A diesel's silencer is a drum of 494 mm inside diameter, divided by two 4 mm steel plates 300 mm apart. Gas has to pass each plate through a short duct, which is the part wanted here: two a silencer, 600 a year.

The ducts' centres lie 120 mm off the drum's axis, on opposite sides. The hole in each plate is cut to suit the duct.

The exhaust pipe that feeds the drum has a 160 mm bore. The ducts mustn't add noticeably to its back pressure, and the gas mustn't shoot straight from one duct into the next. Gas reaches about 500 °C, and condensate collects when the engine stands. The duct carries nothing but itself.

A length of stock tube is enough: 219 mm outside, 3 mm wall, sawn square at 160 mm and welded into its plate. Mild steel serves because the tube carries only its own 2.6 kg.

The bore is 213 mm, 1.8 times the area of the feed pipe, so the gas slows down here. The offset limits anything larger. There are 17 mm left to the drum's wall, and the two tubes, 240 mm apart on centres, clear each other by 21 mm when seen end on. Gas leaving one therefore meets a plate and has to turn.

With 78 mm standing out on each side of its plate, the tube leaves 140 mm between the two facing ends for that turn.

The model, in CadQuery:

```python
"""Silencer tube."""

import cadquery as cq

BAFFLE_TUBE_D = 219
BAFFLE_TUBE_L = 160
d = BAFFLE_TUBE_D
wall = 3
length = BAFFLE_TUBE_L

result = cq.Workplane("XY").circle(d / 2).circle(d / 2 - wall).extrude(length)
```
